- Axle of a robot hinge that must turn freely without end play.
- It passes through an eye, 28.575 mm wide with a 6.35 mm bore, in the middle. On each side follow two ball bearings with a 6.35 mm bore, whose inner rings are 5.56 mm long. The whole row is 50.815 mm.
- The eye and all four inner rings must be pressed together as one column.
- The pin goes in from one side, and the bearings then slide along it from both ends. It must come out again for service.
- Load: up to about 365 N on each bearing in an emergency stop (estimate).
- Indoors, bare metal in view. Thirty a year.

The column can only be squeezed if the pin is shorter than it. The pin is 50.6 mm long, so it ends 0.1 mm inside the row at each end, and the heads of two M4 button screws bear on the inner rings of the two outermost bearings. With a head on one end instead, it could not be ground centreless along its whole length.

The diameter is 6.34 mm, 0.01 under the bores, so it slides in by hand. It is turned from 303, which stays clean without a coating, tapped at both ends and ground.

The threads hollow out the ends, so the weakest section is at the bottom of a hole, just outside the eye. Two bearings at 365 N, 2.2 and 7.7 mm away, give 3.6 N m there and about 170 MPa. That is under the yield of 303, though not by much, so the holes stop about 10.4 mm deep, before they reach the eye.

The model, in OpenSCAD:

```openscad
// Hinge pin.

$fn = 96;

IN = 25.4;
LEAD = 0.3;  // lead-in chamfer of bores and shaft ends
ARM_W = 9 / 8 * IN;
HINGE_BEARING = [IN / 4, IN / 2, 4.76, 8.2, 13.9, 1.14];  // FR188: bore, outside, width, inner ring, flange, its thickness
RING_OUT = 0.4;  // the inner rings stand out so far on each side
HINGE_RING_L = HINGE_BEARING[2] + 2 * RING_OUT;
HINGE_STACK = ARM_W + 4 * HINGE_RING_L;

PIN_PLAY = 0.01;
PIN_SHORT = 0.1;
HINGE_PIN_D = HINGE_BEARING[0] - PIN_PLAY;
HINGE_PIN_END = HINGE_STACK / 2 - PIN_SHORT;
HINGE_PIN_BORE = 4;
HINGE_PIN_DEPTH = 10.4;  // blind tapped hole for a screw that goes in 8 mm

eps = 0.01;

// A round bar centred on the origin, with both ends chamfered.
module shaft(d, end, edge = LEAD) {
    r = d / 2;
    rotate_extrude()
        polygon([
            [0, -end], [r - edge, -end], [r, -end + edge],
            [r, end - edge], [r - edge, end], [0, end]
        ]);
}

// A hole that goes down from the origin.
module bore(d, depth) {
    translate([0, 0, -depth])
        cylinder(d = d, h = depth + eps);
}

difference() {
    shaft(HINGE_PIN_D, HINGE_PIN_END);
    for (flip = [0, 180])
        rotate([0, flip, 0])
            translate([0, 0, HINGE_PIN_END])
                bore(HINGE_PIN_BORE, HINGE_PIN_DEPTH);
}
```
